An arm carries one motor of a small quadcopter and is the part most often broken in a crash. Take the axis of an M2 board screw as origin, with x outward: an M2.5 clamp screw passes at 8.4 mm and the rotor axis is at 53.4 mm, where the motor has four M2 holes on a 12 mm circle, at 45° to x, and a shaft clip that needs a 5 mm relief. The root is held between two flat plates. The arm points 39° from the frame's cross axis, and neighbouring arms begin at the frame's two centre planes, each 10 mm from the M2 screw; left and right corners are mirror images. A landing puts 20 N on the rotor end, and thrust is 3 N. The owner must be able to change an arm while the M2 screw stays in. With four to a frame, 12,000 are needed a year.

The landing loads the section far more than thrust does. At the clamp screw the lever is 45 mm, and a 2.55 mm hole in an 8.8 mm shank leaves 6.25 mm. At 3 mm thick the stress is 20 × 45 / (6.25 × 3² / 6) = 96 MPa; at 2 mm it would be 216 MPa. I rout the arm from 3 mm carbon-epoxy laminate with 0/90 plies, half of the fibres along the shank. At 600 MPa in bending it breaks near 20 × 600 / 96 = 125 N, before any allowance for the notch effect of the hole. At 2 mm that would be 56 N; the third millimetre is there for crashes. Phenolic laminate would by estimate break near 30 N, too close to the landing. A hard crash can still pass 125 N, so the arm is a cheap spare rather than a crash-proof part.

The root is a fork with a 2.05 mm slot, so the arm slides off the M2 screw without its removal. Rounded mouth corners guide it back on. Two flats at the root stop just short of the centre planes, where they butt against the neighbouring arms and resist a sideways knock.

The flat profile works either way up, so one shape serves all corners. The motor pad is 13 mm wide and runs 10.9 mm past the rotor axis, which puts laminate beyond the screw holes to take knocks.

The model, in CadQuery:

```python
"""Arm."""

import math
import cadquery as cq

ARM_T = 3.0
FRAME_THREAD = 2.5
STACK_THREAD = 2.0
STACK_HOLE = 2.2
M2_CLOSE_HOLE = 2.1
FIT = 0.05  # play of all that locates the arm
FRAME_FIT_HOLE, STACK_FIT_HOLE = FRAME_THREAD + FIT, STACK_THREAD + FIT  # close on their screws, which locate the arm
STACK = 20.0  # the 20 x 20 mm pattern of flight controllers and speed controllers
ARM_ANGLE = 39.0  # from the cross axis: a slightly wide X
ARM_SCREW_AT = 8.4
MOTOR_AT = 53.4  # puts diagonal rotors 135 mm apart
ARM_W = 8.8
MOTOR_CIRCLE, MOTOR_RELIEF = 12.0, 5.0  # the standard 4 x M2 on 12 mm of 1306 motors and their like
MOTOR_HOLES = {"startAngle": 45, "angle": 360, "count": 4}
PAD = [(11.0, 0, 15), (10.5, 4.4, 2.5), (3.5, 6.8, 4), (0, 5.6, 6), (-3.8, 6.7, 2.5), (-8.6, ARM_W / 2, 6)]  # x from the rotor axis, y, radius
ROOT_GAP = FIT  # the flats of neighbouring roots butt, and back the two screws against a sideways knock
ROOT_END, ROOT_R = 13.0, 0.5  # the root is a fork round the stack screw, so that an arm is changed with the boards in place: its end, and its lead-in


def rounded(corners, thickness):
    """The plate inside a ring of corners (x, y, radius)."""
    plate = cq.Workplane("XY").polyline([c[:2] for c in corners]).close().extrude(thickness)
    for x, y, r in corners:
        plate = plate.edges("|Z").edges(cq.selectors.NearestToPointSelector((x, y, thickness / 2))).fillet(r)
    return plate


def both_ends(corners):
    """Corners on the side of +y, after their mirror images."""
    return [*[(x, -y, r) for x, y, r in reversed(corners) if y], *corners]


def arm_root():
    """Corners of the root: two flats, each square to one of the frame's axes, that butt against the neighbouring arms."""
    sin, cos = math.sin(math.radians(ARM_ANGLE)), math.cos(math.radians(ARM_ANGLE))
    reach = (STACK - ROOT_GAP) / 2
    return [
        ((ARM_W / 2 * sin - reach) / cos, ARM_W / 2, 1),
        (-ROOT_END, (reach - ROOT_END * cos) / sin, ROOT_R),
        (-ROOT_END, (ROOT_END * sin - reach) / cos, ROOT_R),
        ((ARM_W / 2 * cos - reach) / sin, -ARM_W / 2, 1),
    ]


pad = [(MOTOR_AT + x, y, r) for x, y, r in PAD]
slot = (
    cq.Workplane("XY")
    .center(-ROOT_END / 2, 0)
    .slot2D(ROOT_END + STACK_FIT_HOLE, STACK_FIT_HOLE)
    .extrude(ARM_T)
)
mouth = cq.selectors.BoxSelector(
    (-ROOT_END - 1, -STACK_HOLE / 2, 0), (-ROOT_END / 2, STACK_HOLE / 2, ARM_T)
)
arm = rounded([*arm_root(), *both_ends(pad)], ARM_T).cut(slot)
arm = arm.edges("|Z").edges(mouth).fillet(ROOT_R)
arm = (
    arm.faces(">Z")
    .workplane(origin=(0, 0, 0))
    .pushPoints([(ARM_SCREW_AT, 0)])
    .hole(FRAME_FIT_HOLE)
    .faces(">Z")
    .workplane(origin=(MOTOR_AT, 0, 0))
    .pushPoints([(0, 0)])
    .hole(MOTOR_RELIEF)
    .faces(">Z")
    .workplane(origin=(MOTOR_AT, 0, 0))
    .polarArray(MOTOR_CIRCLE / 2, **MOTOR_HOLES)
    .hole(M2_CLOSE_HOLE)
)

result = arm
```
